The base of a foundry robot has an opening in its side, 156 × 64 mm, behind which a small battery board must be kept dry and easy to reach. Design the piece that closes it and carries the board on its inner face. The opening's milled rim measures 194 × 88 mm and has six M5 threads: four at ±88 and ±35 mm from the middle, and two at ±38 mm on the short centre line. A rubber gasket of 1.5 mm lies between and should be pressed to about 1.2 mm all round. The board stands on four hexagon standoffs with M3 threads 6 mm long, at ±35 and ±23 mm. Oil mist and dust settle outside. 300 a year are wanted.

What matters is even pressure on the gasket. The screws along the long edges are 88 mm apart, and a thin sheet would bow between them. A flat 5 mm plate is (5 / 2)³, or about 16 times, as stiff as one of 2 mm, and it needs no folded edges.

It is laser-cut from S235 to the rim's own 194 × 88 mm with 6 mm corners, and coated. The six holes are 5.5 mm, the usual clearance for M5.

The thickness also gives the standoffs their threads: four M3 holes tapped right through have ten turns in 5 mm, so no nuts or welded studs are needed. The standoffs' 6 mm threads then show 1 mm outside, and thread locker has to close those four ways against mist.

With the board on the inside of the lid, six screws bring both out together, and the batteries can be changed in the hand.

CAD program (OpenSCAD, mm):

```openscad
// Outlet lid.

$fn = 96;

eps = 0.01;

CLEARANCE_M5 = 5.5;
TAP_M3 = 3;

function grid(half_u, half_v) =
    [[half_u, half_v], [-half_u, half_v], [-half_u, -half_v], [half_u, -half_v]];

OUTLET_PAD = [97, 44];
OUTLET_PAD_R = 6;
OUTLET_SCREWS = concat(grid(88, 35), [[0, 38], [0, -38]]);

PLATE_T = 5;
BOARD_SCREWS = grid(35, 23);

module centred(half, r) {
    offset(r = r)
        square([2 * (half[0] - r), 2 * (half[1] - r)], center = true);
}

module punch(spots, d, t) {
    for (spot = spots)
        translate([spot[0], spot[1], -eps])
            cylinder(d = d, h = t + 2 * eps);
}

module lid() {
    difference() {
        linear_extrude(height = PLATE_T)
            centred(OUTLET_PAD, OUTLET_PAD_R);
        punch(OUTLET_SCREWS, CLEARANCE_M5, PLATE_T);
        // standoffs
        punch(BOARD_SCREWS, TAP_M3, PLATE_T);
    }
}

lid();
```
